Cover for the pulley end of a linear axis, indoors, against dust and fingers. Datum: beam end x = 0, middle y = 0, bed z = 0.

- It encloses a bearing block 47 long and 48 wide, with its top at z 44.5. Above z 17 the block's sides are cut back by 0.4, at x below 9 and above 39.
- A 12 mm shaft crosses at x 24, z 25.5. It may stand out to y −50 and needs 20 mm free there. The cover goes on and off with the shaft in place.
- M3 threads in the block's sides at x 5 and 43, z 14.
- A separate closure, 17.6 wide with a round top about the shaft, fills the space below the shaft in each side.
- Some customers later screw a motor flange to the block at y −24. Its foot is 29 wide and 37 high, centred on the shaft. They must be able to make room for it with hand tools, and still use all the cover's screws.
- A carriage stops just short of x = 0; payloads pass over at z 57.5; up to 85 mm is free outward.
- 3,000 a year.

The hood drops on from above, so each side has an 18 mm slot open to the bottom, with a round top at the shaft. I mould it in ABS with 2.5 walls and half a degree of draft, drawn upward off its core. A slide in each side forms the slot and the sunk screw holes.

It is 60 × 55 × 47, with a raised band and five ribs up to 49.2, below the payload. At 27.5 from the middle it leaves 22.5 of the shaft free. Pads inside the walls meet the block at the screws, so tightening does not bend the wall.

For the motor, the wall at −y is a knock-out. A groove inside runs up both sides and across the roof, and leaves a skin of 0.9 to cut or break. One 4.8 mm tie in the roof feeds melt to the panel. The window is 30.4 wide at the foot and 29.6 at the top, enough for the 29 mm flange, and lies between the screw pads, so all four screws stay in use.

CAD program (CadQuery, mm):

```python
"""Hood."""

import math
import cadquery as cq

SIDES = (-1, 1)
DRAFT = 0.5  # degrees, on mouldings
CLEAR = {3: 3.4, 4: 4.5, 5: 5.5}  # clearance holes, ISO 273
AXIS_IN, AXIS_Z = 24, 25.5  # from the end of the beam, and above the base
BLOCK_W = 48
BLOCK_Z1 = 44.5
RELIEF_Z = 17
MOTOR_SIDE = -1
HOOD_L, HOOD_W, HOOD_H, HOOD_LEAN = 60, 55, 47, 10
HOOD_CORNER_R, HOOD_EDGE_R = 6, 2
HOOD_WALL, HOOD_INNER_R = 2.5, 0.5
HOOD_SLOT_W = 18
BAND_W, BAND_RISE, BAND_FOOT, BAND_LEAN, BAND_R = 32, 1, 0.3, 9, 5.5  # the raised band over the belt
RIB_COUNT, RIB_PITCH, RIB_W, RIB_RISE, RIB_FOOT, RIB_LEAN, RIB_R = 5, 6.5, 4, 2.2, 0.8, 8, 5.5
HOOD_SCREW_OFF, HOOD_SCREW_Z, HOOD_SINK_D, HOOD_SINK = 19, 14, 6.5, 1.9
HOOD_SCREW_X = [AXIS_IN + side * HOOD_SCREW_OFF for side in SIDES]
PAD_W, PAD_Z = 7, 9  # pads inside the walls, which the screws draw on to the block
KNOCKOUT_W, KNOCKOUT_TIE = 30.4, 4  # the wall over the motor face breaks out between the pads; a tie in the roof, 4.8 wide there with the draft, feeds it with melt
SCORE_W, SCORE_LAND, SCORE_SKIN = 2, 1, 0.9  # the groove round it, on the inside: across the roof, at its bottom in the wall, and what it leaves; both widths are at z = 0, and the draft narrows the groove to 1.2 in the roof


def tan(degrees):
    return math.tan(math.radians(degrees))


def hood_form(length, width, height, lean, corner_r, edge_r=0):
    """A drafted form of the hood: it stands on z = 0, starts at x = 0 and leans at its outer end."""
    slope = height * tan(DRAFT)
    side_view = (
        cq.Workplane("XZ")
        .polyline([(0, 0), (length, 0), (length - height * tan(lean), height), (slope, height)])
        .close()
        .extrude(width, both=True)
        .edges("|Y").edges(">Z").edges(">X")
        .fillet(corner_r)
    )
    end_view = (
        cq.Workplane("YZ")
        .polyline([
            (-width / 2, 0),
            (width / 2, 0),
            (width / 2 - 2 * slope, 2 * height),
            (-width / 2 + 2 * slope, 2 * height),
        ])
        .close()
        .extrude(length)
    )
    form = side_view.intersect(end_view)
    if edge_r:
        form = (
            form.edges()
            .filter(lambda e: abs(e.Center().y) > width / 4 and e.Center().z > 1 and e.Center().x > 1)
            .fillet(edge_r)
        )
    return form


def hood_outside():
    outside = hood_form(HOOD_L, HOOD_W, HOOD_H, HOOD_LEAN, HOOD_CORNER_R, HOOD_EDGE_R)
    outside = outside.union(hood_form(HOOD_L + BAND_FOOT, BAND_W, HOOD_H + BAND_RISE, BAND_LEAN, BAND_R))
    rib = hood_form(HOOD_L + RIB_FOOT, RIB_W, HOOD_H + RIB_RISE, RIB_LEAN, RIB_R)
    for i in range(RIB_COUNT):
        outside = outside.union(rib.translate((0, (i - (RIB_COUNT - 1) / 2) * RIB_PITCH, 0)))
    return outside


def knockout_score():
    """The groove that runs up both sides of the knock-out and across the roof, and stops a skin short of the outside."""
    depth = HOOD_WALL - SCORE_SKIN
    half = KNOCKOUT_W / 2
    points = [
        (half - SCORE_LAND, 0),
        (half, 0),
        (half, depth + SCORE_W),
        (KNOCKOUT_TIE / 2, depth + SCORE_W),
        (KNOCKOUT_TIE / 2, depth),
        (half - SCORE_LAND - depth, depth),
    ]
    return (
        cq.Workplane("XY", origin=(AXIS_IN, MOTOR_SIDE * (HOOD_W / 2 - SCORE_SKIN), 0))
        .polyline([(x, -MOTOR_SIDE * y) for x, y in points])
        .close()
        .extrude(HOOD_H, taper=DRAFT)
        .mirror("YZ", (AXIS_IN, 0, 0), union=True)
        .intersect(hood_form(HOOD_L, HOOD_W - 2 * SCORE_SKIN, HOOD_H - SCORE_SKIN, HOOD_LEAN, HOOD_CORNER_R, HOOD_EDGE_R - SCORE_SKIN))
    )


def hood_room():
    w = HOOD_WALL
    room = hood_form(HOOD_L - w, HOOD_W - 2 * w, BLOCK_Z1, HOOD_LEAN, HOOD_CORNER_R - w - 1, HOOD_INNER_R)
    room = room.union(hood_form(HOOD_L + BAND_FOOT - w, BAND_W - 2 * w, BLOCK_Z1 + BAND_RISE, BAND_LEAN, BAND_R - w))
    growth = 2 * HOOD_H * tan(DRAFT)
    for x in HOOD_SCREW_X:
        for side in SIDES:
            y = side * ((BLOCK_W + w) / 2 + (RELIEF_Z - PAD_Z) * tan(DRAFT))
            pad = (
                cq.Workplane("XY", origin=(x, y, PAD_Z))
                .rect(PAD_W, w)
                .workplane(offset=HOOD_H)
                .rect(PAD_W + growth, w + growth)
                .loft()
            )
            room = room.cut(pad)
    return room.union(knockout_score())


def hood_openings(side, reach):
    """The slot for the shaft and the two sunk screw holes of one wall, out to y = side * reach."""
    floor = HOOD_W / 2 - HOOD_SINK - BLOCK_W / 2
    screws = [(x, HOOD_SCREW_Z) for x in HOOD_SCREW_X]
    r = HOOD_SLOT_W / 2
    openings = (
        cq.Workplane("XZ", origin=(0, side * BLOCK_W / 2, 0))
        .moveTo(AXIS_IN - r, 0)
        .lineTo(AXIS_IN + r, 0)
        .lineTo(AXIS_IN + r, AXIS_Z)
        .threePointArc((AXIS_IN, AXIS_Z + r), (AXIS_IN - r, AXIS_Z))
        .close()
        .pushPoints(screws)
        .circle(CLEAR[3] / 2)
        .extrude(-side * (reach - BLOCK_W / 2))
    )
    sinks = (
        cq.Workplane("XZ", origin=(0, side * (BLOCK_W / 2 + floor), 0))
        .pushPoints(screws)
        .circle(HOOD_SINK_D / 2)
        .extrude(-side * (reach - BLOCK_W / 2 - floor))
    )
    return openings.union(sinks)


hood = hood_outside().cut(hood_room())
for side in SIDES:
    hood = hood.cut(hood_openings(side, HOOD_W))

result = hood
```
